The cover closes the underside of a robot's turning gear case and carries the lower bearings. Datum: the joint face, and the turning axis at (0, 0).

- The iron case's rim is 24 mm wide. Its outline wraps circles of radius 168 at (0, 0), 112 at (−139.1, 56.2), 45 at (−238, 100), 55 at (−235, −27) and 40 at (−246, −66).
- Main taper bearing, 190 mm outside: 4 to 36 mm below the face. Lip seal, 170 mm outside: 39 to 51 mm below. Peak radial load 14 kN.
- Pinion's roller bearing, 47 mm outside, at (−139.1, 56.2): 0 to 14 mm below; 8 kN peak.
- Both bearings must line up with seats in the case.
- The fixed base has a collar of 252 mm bore, from 34 mm down, and a floor at 66 mm.
- A fixed axle, 140 mm thick, passes down through the cover into the base. A V-ring on it, 10.5 mm high when fitted, stands over the floor and runs against the cover's lowest face.
- A 2.5 mm mark in the cover's edge, straight to the left of the axis, lines up with one on the base's collar at the turning zero.
- Provide an oil drain, and a seat for a 20 mm travel-limiting pin 166 mm behind the axis.

Two bearings under gear load must stay in line with the case, so the cover is stiff and made of the same metal, with the same expansion. Cast iron in sand suits its size and deep boss.

A 9 mm plate follows the rim. The main boss hangs down to 55 mm, 11 mm above the base's floor and well inside the collar. It tapers by 5° for the pattern and leaves at least 12 mm of iron round the 190 mm bearing. The V-ring's lip needs a smooth track on the boss's end, and raw cast skin would wear it. So the casting is 3 mm longer at that end, which is turned off to the 55 mm and left unpainted.

Twelve M8 screws close the oil joint. One round dowel and one diamond pin, far apart, set the position without forcing the holes. Joint face, bearing seats and dowel holes are cut from one zero, because the alignment depends on them together.

The drain is an M10 plug in the plate. The limiting pin has its own boss with a 16 mm deep seat.

The model, in build123d:

```python
"""Turntable gear cover. The joint face lies at Z = 192 and the cover hangs below it; X points forward, Y to the left."""

import math
from collections import namedtuple
from functools import cache
from build123d import *

Teeth = namedtuple("Teeth", "module count mate shift start end cone datum topped play", defaults=(0, 0, 0, 0.03))
Seat = namedtuple("Seat", "axis spot face steps lead_ins", defaults=(1,))  # a stepped bore: (d, to), from its mouth inward; so many steps begin with a chamfer
Holes = namedtuple("Holes", "kind axis spots d top bottom")
Bolts = namedtuple("Bolts", "axis spots d length seat face standard", defaults=("ISO4762",))  # heads bear at seat, threads begin at face


def polar(radius, angle, centre=(0, 0)):
    return (centre[0] + radius * math.cos(math.radians(angle)), centre[1] + radius * math.sin(math.radians(angle)))


def grown(circles, by):
    return [(u, v, r + by) for u, v, r in circles]


def cleared(bolts, top, bottom):
    return Holes("through", bolts.axis, bolts.spots, CLEARANCE[bolts.d], top, bottom)


def sunk(bolts, top):
    return Holes("flat", bolts.axis, bolts.spots, COUNTERBORE[bolts.d], top, bolts.seat)


SHOULDER = (150, 486.5)  # X, Z of axis 2
LOWER_ARM = 700
DRAFT, STOCK, LEAD_IN, DRILL_POINT = 1.5, 3, 0.5, 140
SHIFT = 0.4
TAPER = 2
PITCH = {3: 0.5, 4: 0.7, 5: 0.8, 6: 1, 8: 1.25, 10: 1.5, 12: 1.75, 16: 2}
TAP_DRILL = {3: 2.5, 4: 3.3, 5: 4.2, 6: 5, 8: 6.8, 10: 8.5, 12: 10.2}
CLEARANCE = {3: 3.4, 4: 4.5, 5: 5.5, 6: 6.6, 8: 9, 10: 11, 12: 13.5, 16: 18.5}
COUNTERBORE = {3: 6.5, 4: 8, 5: 10, 6: 11, 8: 15, 10: 18, 12: 20, 16: 32}
PLUG_THREAD = 10
PLUG_SEAT = 17
MAIN_FINAL = Teeth(2, 134, 16, -SHIFT, 0, 32, -TAPER, 16)


def centres(teeth):
    return teeth.module * (teeth.count + teeth.mate) / 2


SHAFT_1 = polar(centres(MAIN_FINAL), 158)
CASE_1_Z = 192
FRAME_PARTING = -27
CASE_1 = [(0, 0, 168), (*SHAFT_1, 112), (-238, 100, 45), (-235, FRAME_PARTING, 55), (-246, -66, 40)]
COVER_1_Z = 183
COVER_1_BOSS = 137
COVER_1_BOLTS = Bolts("Z", [*(polar(156, a) for a in (-105, -70, -35, 0, 35, 70, 100)), polar(100, 100, SHAFT_1), (-261, 124), (-274, 35), (-266, -86), (-145, -118)], 8, 20, COVER_1_Z + 1, CASE_1_Z)
COVER_1_DOWELS = [polar(156, 52), (-205, -103)]
COVER_1_PLUGS = [(-240, 20)]
STOP_1, STOP_1_Z = (-166, 0), 166  # the seat of the pin that a cell fits to limit axis 1: it meets the base's rib
COVER_1_SEATS = [Seat("Z", (0, 0), CASE_1_Z, [(190, 156), (170, 141), (144, COVER_1_BOSS)], 2), Seat("Z", SHAFT_1, CASE_1_Z, [(46.97, 178), (36, 175)])]
COVER_1_HOLES = [cleared(COVER_1_BOLTS, CASE_1_Z, COVER_1_Z), sunk(COVER_1_BOLTS, COVER_1_Z), Holes("ream through", "Z", COVER_1_DOWELS, 8.02, CASE_1_Z, COVER_1_Z),
                 Holes("tap through", "Z", COVER_1_PLUGS, PLUG_THREAD, CASE_1_Z, COVER_1_Z), Holes("flat", "Z", COVER_1_PLUGS, PLUG_SEAT, COVER_1_Z, COVER_1_Z + 1)]
STOP_1_SEAT = Seat("Z", STOP_1, STOP_1_Z, [(19.97, STOP_1_Z + 16)])
ARM_HUBS = [((0, 0), 78, -243, -152), ((0, LOWER_ARM), 72, -201, -120)]  # centre, radius, outer face, inner face
MARK_D, MARK_DEEP = 2.5, 1
MARKS = {  # place, and the way into the piece
    "Base": [((0, 139.8, 150), (0, -1, 0))],
    "Turntable gear cover": [((0, 167.8, 188.5), (0, -1, 0))],
    "Shoulder gear cover": [((SHOULDER[0] + 85, -136.5, SHOULDER[1]), (-1, 0, 0))],
    "Lower arm": [((ARM_HUBS[0][1], -159, 0), (-1, 0, 0)), ((0, -127, LOWER_ARM + ARM_HUBS[1][1]), (0, 0, -1))],
    "Elbow gear cover": [((0, -109.85, 68), (0, 4, -3))],
    "Forearm nose": [((239, -58.7, 0), (0, 1, 0))],
    "Forearm tube": [((252, -55.8, 0), (0, 1, 0))],
    "Wrist fork": [((31.4, -19, 41.8), (-3, 0, -4))],
    "Tilting body": [((31.8, -10, 42.4), (-3, 0, -4)), ((42.4, 0, -31.8), (-4, 0, 3))],
    "Tool flange": [((62.2, 0, -25), (0, 0, 1))],
}
PLANES = {"X": Plane.YZ, "Y": Plane.XZ, "Z": Plane.XY}


def point(axis, level, spot=(0, 0)):
    u, v = spot[:2]
    return Vector({"X": (level, u, v), "Y": (u, level, v), "Z": (u, v, level)}[axis])


def plane(axis, level):
    return PLANES[axis].offset(-level if axis == "Y" else level)


def on(axis, level=0, spot=(0, 0), side=1, turn=0):
    """The place of a piece whose own Z lies along that axis."""
    return Plane(point(axis, level, spot), point(axis, 0, polar(1, turn)), point(axis, side)).location


def corners(circles):
    """Start, middle and end of the band's arc on each circle."""
    normals = []
    for (u0, v0, r0), (u1, v1, r1) in zip(circles, [*circles[1:], circles[0]]):
        normals.append(math.degrees(math.atan2(v1 - v0, u1 - u0) - math.acos((r0 - r1) / math.hypot(u1 - u0, v1 - v0))))
    arcs = []
    for circle, first, last in zip(circles, [normals[-1], *normals], normals):
        sweep = (last - first) % 360 - 360 * (circle[2] < 0)
        arcs.append([polar(circle[2], first + sweep * share, circle) for share in (0, 0.5, 1)])
    return arcs


def outline(axis, level, circles):
    with BuildSketch(plane(axis, level)) as sketch:
        if len(circles) == 1:
            with Locations(circles[0][:2]):
                Circle(circles[0][2])
        else:
            arcs = corners(circles)
            with BuildLine():
                for arc, following in zip(arcs, [*arcs[1:], arcs[0]]):
                    ThreePointArc(*arc)
                    Line(arc[2], following[0])
            make_face()
    return sketch.sketch


def pad(axis, circles, root, top, draft=DRAFT, edge=0):
    """An outline raised from root to top with draft, its top edge rounded."""
    with BuildPart() as part:
        if draft:
            loft([outline(axis, root, circles), outline(axis, top, grown(circles, -abs(top - root) * math.tan(math.radians(draft))))], ruled=True)
        else:
            extrude(outline(axis, root, circles), abs(top - root), dir=point(axis, top - root).normalized())
        if edge:
            fillet(part.edges().filter_by_position({"X": Axis.X, "Y": Axis.Y, "Z": Axis.Z}[axis], top - 0.01, top + 0.01), edge)
    return part.part


def boss(axis, spot, radius, root, top, draft=DRAFT, edge=0):
    with BuildPart() as part:
        add(revolved(axis, [(0, root), (2 * radius, root), (2 * (radius - abs(top - root) * math.tan(math.radians(draft))), top), (0, top)], spot))
        if edge:
            fillet(part.edges().filter_by(GeomType.CIRCLE).sort_by(SortBy.RADIUS)[0], edge)
    return part.part


def revolved(axis, profile, spot=(0, 0)):
    """A solid of revolution from points (d, level); a third size is the radius of the arc that leads to the point."""
    with BuildPart() as part:
        with BuildSketch(Plane(on(axis, 0, spot) * Rot(90, 0, 0))):
            with BuildLine():
                for a, b in zip(profile, [*profile[1:], profile[0]]):
                    if len(b) > 2:
                        RadiusArc((a[0] / 2, a[1]), (b[0] / 2, b[1]), -b[2])
                    elif a[:2] != b[:2]:
                        Line((a[0] / 2, a[1]), (b[0] / 2, b[1]))
            make_face()
        revolve(axis=Axis(point(axis, 0, spot), point(axis, 1)))
    return part.part


def drill_depth(holes):
    """How far the drill's full diameter goes past a blind thread or reamed length."""
    return {"tap": math.ceil(2.5 * PITCH.get(holes.d, 0)), "ream": 1.5}.get(holes.kind, 0)


def drill_size(holes):
    return TAP_DRILL[holes.d] if "tap" in holes.kind else round(holes.d) - 0.2 if "ream" in holes.kind else holes.d


def drilled(*patterns):
    """The room that these holes take."""
    rooms = []
    for holes in patterns:
        way, core = math.copysign(1, holes.bottom - holes.top), drill_size(holes)
        profile = [(0, holes.top), (holes.d, holes.top), (holes.d, holes.bottom), (0, holes.bottom)]
        if holes.kind in ("tap", "ream", "blind"):
            floor = holes.bottom + way * drill_depth(holes)
            profile[-1:] = [(core, holes.bottom), (core, floor), (0, floor + way * core / 2 / math.tan(math.radians(DRILL_POINT / 2)))]
        room = revolved(holes.axis, profile)
        rooms += [Pos(point(holes.axis, 0, spot)) * room for spot in holes.spots]
    return rooms


def marked(piece):
    """The room that this piece's zero marks take."""
    mark = drilled(Holes("flat", "Z", [(0, 0)], MARK_D, -1, MARK_DEEP))[0]
    return [Plane(place, z_dir=inward) * mark for place, inward in MARKS[piece]]


def bored(*seats):
    """The room that these seats take, each with its lead-in."""
    rooms = []
    for axis, spot, level, steps, lead_ins in seats:
        profile = [(0, level)]
        for k, (d, to) in enumerate(steps):
            mouth = [(d + 2 * LEAD_IN, level), (d, level + math.copysign(LEAD_IN, to - level))] if k < lead_ins else [(d, level)]
            profile, level = [*profile, *mouth, (d, to)], to
        rooms.append(revolved(axis, [*profile, (0, level)], spot))
    return rooms


@cache
def gear_cover_1_skin():
    with BuildPart() as part:
        add(pad("Z", CASE_1, CASE_1_Z + STOCK, COVER_1_Z, 2, 3))
        add([boss("Z", (0, 0), 110, COVER_1_Z, COVER_1_BOSS - STOCK, 5, 8), boss("Z", SHAFT_1, 33, COVER_1_Z, 168, 5, 4)])
        fillet(part.edges(Select.LAST).filter_by(GeomType.CIRCLE).filter_by_position(Axis.Z, COVER_1_Z - 0.01, COVER_1_Z + 0.01), 3)
        add(boss("Z", STOP_1, 22, COVER_1_Z, STOP_1_Z, 5, 2))
    return part.part


with BuildPart() as part:
    add(gear_cover_1_skin())
    split(bisect_by=plane("Z", CASE_1_Z), keep=Keep.BOTTOM)
    split(bisect_by=plane("Z", COVER_1_BOSS), keep=Keep.TOP)  # the track of the V-ring's lip, turned and left unpainted
    add(bored(*COVER_1_SEATS, STOP_1_SEAT) + drilled(*COVER_1_HOLES) + marked("Turntable gear cover"), mode=Mode.SUBTRACT)

result = part.part
```
